- Lower plate of a drone's battery tray. It lies between battery and liquid tank, and carries a door sill in front and a loading rail behind. 60 a year.
- Datum: the machine's upright axis, x forward; heights from this plate's top face.
- Leg clamps: four 14 mm high lugs stand on it, with M4 bolts at x ±77, y ±188. The tray lies on top of them.
- Sill: M3 screws at x 163.5, y ±60.
- Rail: M4 screws at x -200, y ±180. An 8.4 kg battery slides in over it, and all its weight can come on the rail as its middle passes over.
- Tank: its top is 7 mm below.
- Room: the filler begins at x 216; the legs leave 205 mm to either side.
- Weight matters, and water must not stand on it.

With only 7 mm down to the tank, the plate has to be thin: 1.5 mm 6061, cut by laser and anodised. That leaves 5.5 mm of air under it.

It is 393 mm long and 396 mm wide, so one flat piece reaches the leg bolts, the sill and the rail. In front, the lugs and the sill space it from the tray, and the two plates work as a stiff pair.

Two 130 x 240 mm windows, two smaller ones at the rear and rows of slanted slots save weight and let water through.

The price is at the back. Near x -110 only 52 mm of width is left to carry the rail. By itself, that would bend by about 20 mm under the battery's weight, 82 N, and the heads of the rail's screws have only 3.3 mm of air under them, so the rail end would come to rest on the tank. The rail could then only guide the battery in, and hands would have to carry it. Smaller rear windows would not mend that: with none at all, the same stretch would still bend by over 7 mm.

So the 3 mm tray carries the rail, by two aluminium bars between it and this plate, each 10 mm wide, 14 mm high and 100 mm long, at y ±105 from x -190 to -90. Together they weigh 76 g. An M4 button-head screw from below holds this plate to each bar at x -180, through a 4.5 mm hole. The tray's designer is asked for the bars, with M4 threads, and for 4.5 mm holes in the tray at x -150 and -100, y ±105, for the screws that hold them from above.

The tray is 268 mm wide, and the battery's cage, screwed to it, keeps it straight between the legs. Over the 123 mm from the rear leg bolts to the rail it bends by 82 x 123³ / (3 x 69,000 x 603) = 1.2 mm. Its corners at the legs and this plate give about 1 mm more. The rail thus sinks by about 2 mm, and the heads of its screws stay about 1 mm clear of the tank.

CAD program (FreeCAD, mm):

```python
"""Guard plate. Keeps the tank off the battery, and carries the sill and the rear rail."""

import FreeCAD as App
import Part
from FreeCAD import Vector

CLEAR = {3: 3.4, 4: 4.5, 5: 5.5, 6: 6.6}
STRUT_X = 77
TRAY_BOLT_Y = 188
GUARD_T = 1.5
TRAY_X = (-160, 168.5)
WING_Y = 198
SLOT_W = 10
SLOT_PITCH = 21
SILL_T = 10
SILL_SCREW_Y = 60
RAIL_X = -200
RAIL_SCREW_Y = 180
BAR_SCREW_X = -180
BAR_Y = 105


def four(x, y):
    return [(x, y), (-x, y), (-x, -y), (x, -y)]


def both(half):
    return -half, half


def outline(points):
    """A polygon, as thick as the plate; a third number rounds that corner."""
    corners = [Vector(p[0], p[1], 0) for p in points]
    solid = Part.Face(Part.makePolygon(corners + corners[:1])).extrude(Vector(0, 0, -GUARD_T))
    for x, y, *r in points:
        if r and r[0]:
            middle = Vector(x, y, -GUARD_T / 2)
            solid = solid.makeFillet(r[0], [e for e in solid.Edges if e.CenterOfMass.distanceToPoint(middle) < 0.001])
    return solid


def mirrored(half):
    """The whole outline from its +y half, given from nose to tail."""
    return list(half) + [(x, -y, *r) for x, y, *r in half[::-1]]


def window(x, y, length, width, r):
    return outline([(x + dx, y + dy, r) for dx, dy in four(length / 2, width / 2)])


def round_holes(d, places):
    return [Part.makeCylinder(d / 2, GUARD_T, Vector(x, y, -GUARD_T)) for x, y in places]


def slant_slots(xs, start, dashes, lean=1):
    """Rows of slots at 45 degrees between two x; dashes: for each row in turn, the stretches that are cut, measured from start toward +y, or toward -y if lean is -1."""
    slots, span = [], max(b for row in dashes for a, b in row)
    for i in range(-int(span / SLOT_PITCH) - 1, int((xs[1] - xs[0]) / SLOT_PITCH) + 1):
        foot = xs[0] + i * SLOT_PITCH
        for a, b in dashes[i % len(dashes)]:
            a, b = max(a, xs[0] - foot), min(b, xs[1] - SLOT_W - foot)
            if b - a >= 8:
                corners = [(foot + a, a), (foot + a + SLOT_W, a), (foot + b + SLOT_W, b), (foot + b, b)]
                slots.append([(x, start + lean * v) for x, v in corners])
    return slots


SILL_X = TRAY_X[1] - SILL_T / 2

bands = [s for xs in ((-62, 62), (92, 160)) for s in slant_slots(xs, 190, [[(0, 50)], [(0, 22), (27, 50)]], -1)]
plate = outline(mirrored([(181, 137, 4), (166, 150, 8), (166, 186, 8), (152, WING_Y, 8), (RAIL_X - 12, WING_Y, 8)]))

cuts = [outline([(x, side * y) for x, y in s]) for s in bands for side in (1, -1)]
cuts += [window(x, 0, 130, 240, 16) for x in both(74)]
cuts += [window(-140, y, 84, 52, 8) for y in both(160)]
cuts += round_holes(CLEAR[4], four(STRUT_X, TRAY_BOLT_Y) + [(RAIL_X, y) for y in both(RAIL_SCREW_Y)])
cuts += round_holes(CLEAR[4], [(BAR_SCREW_X, y) for y in both(BAR_Y)])  # for the bars by which the tray carries the rail
cuts += round_holes(CLEAR[3], [(SILL_X, y) for y in both(SILL_SCREW_Y)])

result = plate.cut(cuts)
Part.show(result)
```
